- Feeds one phase of a servo motor: it links one supply lead to four coils in parallel. 12,000 a year.
- Current: 16 A continuous and 48 A peak in the lead, a quarter of it in each coil.
- Datum: stator axis, z = 0 on the floor of a plastic groove.
- Groove: mean radius 64.2, 1.1 wide, 4 deep, with stops at 44.7° and 323.3°. Other phases lie in like grooves 3.2 to either side.
- Coil tails: 0.95 mm enamelled wire, coming inward at 49°, 139°, 229° and 319°, just above the groove's ribs.
- Supply lead: 3.5 mm² strand, leaving inward at 64°.
- Joints are made by hot electrodes that squeeze from both sides, then varnished.
- Housing ribs start at z = 11.4.
- Surroundings about 115 °C.

One strip can be conductor and terminals at once. Copper is stamped flat with its forks, rolled to an open hoop and tinned. A closed ring punched from sheet would waste its whole middle.

The strip is 1 thick and 3 high. From the lead at 64°, one coil lies on one side and three on the other, so the busiest stretch carries 12 A: 4 A/mm² continuous and 12 A/mm² at peak. The hoop runs from 45° to 323°, 4° past its outer forks.

All five forks rise to z = 8, 4 mm clear of the plastic, where electrodes can reach both sides. The tail forks are 4 wide with a slit of 1.1 for the 0.95 wire. 0.95 is the bare copper, and enamel brings it to as much as 1.01 in grade 1 and 1.04 in grade 2. A slit of 1.0 would be up to 0.04 too narrow; 1.1 leaves at least 0.06 of play. The slit's floor is at 5.5, so the wire passes over the ribs. The lead's fork is 6 wide with a slit of 2.4, down to 4.5. Fork corners are rounded by 0.4.

The model, in CadQuery:

```python
"""Phase ring V."""

import cadquery as cq

TEETH, FIRST_TOOTH = 12, 15
BUS_T, BUS_H, BUS_END, BUS_CORNER_R = 1, 3, 4, 0.4  # BUS_END: degrees past the first and the last fork
BUS_RADII = {"N": 57.8, "U": 61, "V": 64.2, "W": 67.4}
LEAD_ANGLES = {"U": 56, "V": 64, "W": 120}
FORK_TOP, TAIL_FORK, LEAD_FORK = 8, (4, 1.1, 5.5), (6, 2.4, 4.5)  # width, slit, and the height of the slit's floor; a tail's slit clears its enamel
TAIL_TURN = 4
HALF_PITCH = 180 / TEETH
TOOTH_ANGLES = [FIRST_TOOTH + 2 * HALF_PITCH * k for k in range(TEETH)]
PHASES = "WVU"  # of the teeth in turn: U, V, W turns the shaft anticlockwise, seen from its end


TAILS = [(ring, angle + side * TAIL_TURN) for k, angle in enumerate(TOOTH_ANGLES) for ring, side in (("N", -1), (PHASES[k % 3], 1))]


def forks(name):
    """(angle, size) of each fork of a bus ring, in their order along it."""
    tails = [(angle, TAIL_FORK) for ring, angle in TAILS if ring == name]
    if name == "N":
        return tails
    first = LEAD_ANGLES[name] - 2 * HALF_PITCH
    return sorted(((angle - first) % 360 + first, size) for angle, size in [*tails, (LEAD_ANGLES[name], LEAD_FORK)])


def bus_span(name):
    """The angle at which a bus ring starts, and how far it goes round."""
    (first, _), *_, (last, _) = forks(name)
    return first - BUS_END, last - first + 2 * BUS_END


def fork_corners(size):
    """(along the ring, up) over one fork, from root to root."""
    width, slit, floor = size
    side = [(-width / 2, BUS_H), (-width / 2, FORK_TOP), (-slit / 2, FORK_TOP), (-slit / 2, floor)]
    return side + [(-along, up) for along, up in side[::-1]]


def tube(outside, bore, length):
    return cq.Workplane("XY").circle(outside / 2).circle(bore / 2).extrude(length)


name = "V"

radius, (start, sweep) = BUS_RADII[name], bus_span(name)
inner, outer = radius - BUS_T / 2, radius + BUS_T / 2
ring = (
    cq.Workplane("XZ")
    .moveTo(radius, BUS_H / 2)
    .rect(BUS_T + 2, BUS_H)
    .revolve(sweep, (0, 0, 0), (0, 1, 0))
    .rotate((0, 0, 0), (0, 0, 1), start)
)
for angle, size in forks(name):
    fork = (
        cq.Workplane("YZ", origin=(inner - 0.5, 0, 0))
        .polyline(fork_corners(size))
        .close()
        .extrude(BUS_T + 1)
        .edges("|X")
        .filter(lambda e: e.Center().z > BUS_H + 0.01)
        .fillet(BUS_CORNER_R)
    )
    ring = ring.union(fork.rotate((0, 0, 0), (0, 0, 1), angle))
ring = ring.intersect(tube(2 * outer, 2 * inner, FORK_TOP + 1))

result = ring
```
